Under the floor of a small load carrier, a steel tube houses the pivot on which one side's wheels rock. Two of these parts, 100 mm apart, hang each tube from the bed.

Measured from the pivot axis:
- the housing tube is 55 mm in diameter and passes through the part
- the floor's underside is 48 mm above
- two 40 mm square cross members with 1.5 mm walls lie against the floor, their facing sides at ±80 mm
- a cable crosses 50 mm to one side and 27 mm up; its plugs and grommet need a 28 mm hole
- ground clearance: nothing lower than 60 mm below the axis

With the full load over one axle, the more heavily loaded part takes 17 kN upward in its own plane. It is exposed to mud and water. We need 1,200 a year.

The force is large but lies in the part's plane, so a flat plate on edge carries it well. I laser cut it from 4 mm S355. That is also less than three times the cross member's 1.5 mm wall, which helps the weld between them.

The plate fills the 160 mm between the cross members and meets them over their full 40 mm height, so the load enters the floor and both members. Below them it tapers to a foot 50 mm wide, 38 mm under the axis. That leaves about 10 mm of metal under the 55.3 mm housing hole for a weld all round.

The 28 mm cable hole weakens one side. Through its middle, 37 mm of plate height remains, or 148 mm². Half the load there gives 8,500 / 148 = 57 MPa in shear, which S355 bears easily.

CAD program (OpenSCAD, mm):

```openscad
// Hanger.

$fn = 96;

tyre_d = 510;
axle_z = tyre_d / 2;
floor_z = 305;
floor_t = 2;
member = 40;
member_xs = [-420, -100, 100, 420];
under_z = floor_z - floor_t;
housing_d = 55;
hanger_w = 2 * member_xs[2] - member;
hanger_drop = 38;
hanger_foot = 50;
hanger_t = 4;
link_x = 50;
link_z = 282;
grommet_hole = 28;

top = under_z - axle_z;

module hanger() {
    linear_extrude(hanger_t)
        difference() {
            polygon([
                [-hanger_foot / 2, -hanger_drop],
                [hanger_foot / 2, -hanger_drop],
                [hanger_w / 2, top - member],
                [hanger_w / 2, top],
                [-hanger_w / 2, top],
                [-hanger_w / 2, top - member]
            ]);
            circle(housing_d / 2 + 0.15);
            translate([link_x, link_z - axle_z])
                circle(grommet_hole / 2);
        }
}

hanger();
```
